A short shaft that takes torque from a wheel and drives the last gear of a small gearbox. Distances in mm, rearward from the front thrust face.

- Front bearing: plain 2.0 bore in acetal, running 1.55 forward of the face.
- 0.45 to 2.95: the driven gear, 51 teeth, module 0.3, 20°, shift −0.45, at a centre distance of 8.97. This part turns 51/9 times as fast.
- 3.4 to 5.4: brass wheel, bore 2.00, to be fixed here.
- 5.95 to 7.65: a neighbouring wheel's teeth pass 1.27 from this axis.
- 9.15: rear thrust face, with a blind 1.7 bore 1.0 deep.

Tooth loads at a stall: 27 N on the driven gear, 7 N on the wheel. Speed up to 325 rpm. Keep 0.1 of end float each way.

Greased, indoors; 60,000 a year.

Nine teeth must carry 27 N, so this has to be hard steel. At module 0.3 the tooth root is only 2.2 mm across, so a bore would leave both a thin wall and a thin axle; teeth and shaft are therefore one piece.

I turn 11SMnPb30 bar with both journals and the wheel's seat in one holding, hob the teeth, case-harden, and grind the seat and journals last. That keeps everything on one axis.

A shift of +0.45 thickens the small teeth. Their face is 3.3 mm, so they cover the driven gear at both ends of the float.

The front bearing takes at most 25 N, which bends the toothed part at about 60 MPa.

The wheel's seat is 2.02 mm, 0.02 mm tight, and the teeth's end face stops the wheel. Behind it the shaft drops to 1.96 mm and passes the neighbouring wheel with 0.3 mm to spare. The journals, 1.9 and 1.6 mm, have 0.1 mm of play.

The model, in CadQuery:

```python
"""Third pinion. z points rearward; z = 0 lies 3.05 behind the front thrust face."""

import math
import cadquery as cq

SMALL_LEAD_IN = 0.2
STAGE_4 = (0.3, 9, 51, 0.45)
PRESSURE_ANGLE = 20
PINION_ADDENDUM, ROOT_FILLET = 0.9, 0.3  # modules; the short addendum keeps a land on the shifted teeth
CUT = (1.25, 0.03)
THIRD_PINION_AT, THIRD_WHEEL_AT, THIRD_WHEEL_T = -2.95, 0.35, 2
FIRST_WHEEL_AT = 5.1
FIRST_WHEEL_T = 0.9
ARBOR_D, ARBOR_END_D, ARBOR_FRONT, ARBOR_END = 2, 1.7, -4.5, 7
RUNNING_PLAY = 0.04
WHEEL_FIT = 0.02
MOULDED_PLAY = 0.1


def polar(radius, degrees):
    return radius * math.cos(math.radians(degrees)), radius * math.sin(math.radians(degrees))


def pinion_tip(stage):
    module, pinion, _, shift = stage
    return module * (pinion / 2 + PINION_ADDENDUM + shift)


def gear(module, teeth, shift, tip, dedendum, backlash, width):
    """A blank less its gaps, which have involute flanks and rounded roots."""
    pressure = math.radians(PRESSURE_ANGLE)
    base = module * teeth / 2 * math.cos(pressure)
    root, blend = module * (teeth / 2 - dedendum + shift), module * ROOT_FILLET

    def half_gap(radius):
        roll = math.acos(min(base / radius, 1))
        half = (math.pi / 2 - 2 * shift * math.tan(pressure) + backlash / module) / teeth
        return math.degrees(half - math.tan(pressure) + pressure + math.tan(roll) - roll)

    def flank(radius, side):
        return polar(radius, side * half_gap(radius))

    knee, end = root + blend, tip + module / 20
    floor = half_gap(knee) - math.degrees(blend / root)
    radii = [base + (end - base) * (k / 4) ** 1.5 for k in range(5)]
    gap = (
        cq.Workplane("XY")
        .moveTo(*polar(root, -floor))
        .threePointArc((root, 0), polar(root, floor))
        .radiusArc(flank(knee, 1), blend)
        .lineTo(*flank(base, 1))
        .spline([flank(r, 1) for r in radii[1:]], includeCurrent=True)
        .lineTo(end + module / 2, 0)
        .lineTo(*flank(end, -1))
        .spline([flank(r, -1) for r in radii[-2::-1]], includeCurrent=True)
        .lineTo(*flank(knee, -1))
        .radiusArc(polar(root, -floor), blend)
        .close()
        .extrude(width)
    )
    blank = cq.Workplane("XY").circle(tip).extrude(width)
    for k in range(teeth):
        blank = blank.cut(gap.rotate((0, 0, 0), (0, 0, 1), (k + 0.5) * 360 / teeth))
    return blank


def pinion_gear(stage, form, width):
    return gear(stage[0], stage[1], stage[3], pinion_tip(stage), *form, width)


ARBOR_SHOULDER = FIRST_WHEEL_AT + FIRST_WHEEL_T
ARBOR_STEPS = [(ARBOR_D - MOULDED_PLAY, ARBOR_FRONT, THIRD_PINION_AT),  # diameter, from, to
               (ARBOR_D + WHEEL_FIT, THIRD_WHEEL_AT, THIRD_WHEEL_AT + THIRD_WHEEL_T),
               (ARBOR_D - RUNNING_PLAY, THIRD_WHEEL_AT + THIRD_WHEEL_T, ARBOR_SHOULDER),
               (ARBOR_END_D - MOULDED_PLAY, ARBOR_SHOULDER, ARBOR_END)]

pinion = pinion_gear(STAGE_4, CUT, THIRD_WHEEL_AT - THIRD_PINION_AT).translate((0, 0, THIRD_PINION_AT))
for diameter, start, end in ARBOR_STEPS:
    pinion = pinion.union(
        cq.Workplane("XY", origin=(0, 0, start)).circle(diameter / 2).extrude(end - start)
    )
pinion = pinion.faces("<Z or >Z").edges().chamfer(SMALL_LEAD_IN)

result = pinion
```
